A machine's power feed has a series motor in a closed case, which loses about 57 W at full load. This fan stirs the air inside, so that heat from the windings reaches the walls. It sits on the motor's 9 mm shaft, just below the upper bearing. Depths are down from that bearing's lower face.
- Bearing mount: a fixed roof at 0 mm. Its two screw bosses stand on either side of the fan, 44.4 mm apart.
- Windings: their end turns begin 11.5 mm down.

The motor runs both ways, at up to 13,200 rpm. A cut-out stops it when the windings reach 130 °C. Make it for 5,000 units a year, one in each.

Because the motor reverses, the nine blades are straight and radial: they throw air outward equally well either way. They stand 6 mm above a 1.5 mm disc, on the side that faces the windings.

The disc is 41 mm across, which leaves 1.7 mm to each screw boss. The whole fan is 8 mm high, so 3.5 mm of the 11.5 mm remains to share between roof and windings.

At 13,200 rpm the rim moves at 1,382 × 0.0205 = 28 m/s. The stress in a thin ring at that speed is 1,360 × 28² = 1.1 MPa, so plastic is strong enough. Glass-filled PA6 also stands the warmth beside the windings. The fan is moulded in one piece, with 1° of draft on blades and hub, and the mould parts at the back of the disc. The hub uses the full 8 mm to grip the shaft, with a bore of 8.94 mm for a press fit.

CAD program (build123d, mm):

```python
"""Fan. z = 0 on the back of the disc."""

from math import radians, tan
from build123d import *

DRAFT = 1
MOTOR_SHAFT_D = 9


def turned(*points):
    """The (radius, z) section revolved about z."""
    with BuildPart() as part:
        with BuildSketch(Plane.XZ):
            Polygon(*points, align=None)
        revolve(axis=Axis.Z)
    return part.part


def drafted(d, start, end, angle=DRAFT):
    """A round boss or core, d across at z = start, that narrows toward z = end."""
    return turned((0, start), (d / 2, start), (d / 2 - abs(end - start) * tan(radians(angle)), end), (0, end))


def tapered(sketch, way, angle=DRAFT, end_r=0):
    """Each face of the sketch drawn along the vector way, its walls leaning in by the draft angle."""
    solids = []
    for face in sketch.faces():
        with BuildPart() as prism:
            extrude(face, Vector(way).length, dir=way)
            walls = [f for f in prism.faces() if abs(f.normal_at().dot(Vector(way))) < 1e-4]
            draft(walls, Plane(face.center(), z_dir=way), angle)
            if end_r:
                fillet(prism.edges().group_by(Axis((0, 0, 0), way))[-1], end_r)
        solids.append(prism.solid())
    return solids


with BuildPart() as fan:
    add(drafted(41, 0, 1.5))
    add(drafted(MOTOR_SHAFT_D + 4.5, 0, 8))
    with BuildSketch() as blades:
        with PolarLocations(12.5, 9):
            Rectangle(14.5, 1.4)
    add(tapered(blades.sketch, (0, 0, 7.5)))
    Hole((MOTOR_SHAFT_D - 0.06) / 2)

result = fan.part
```
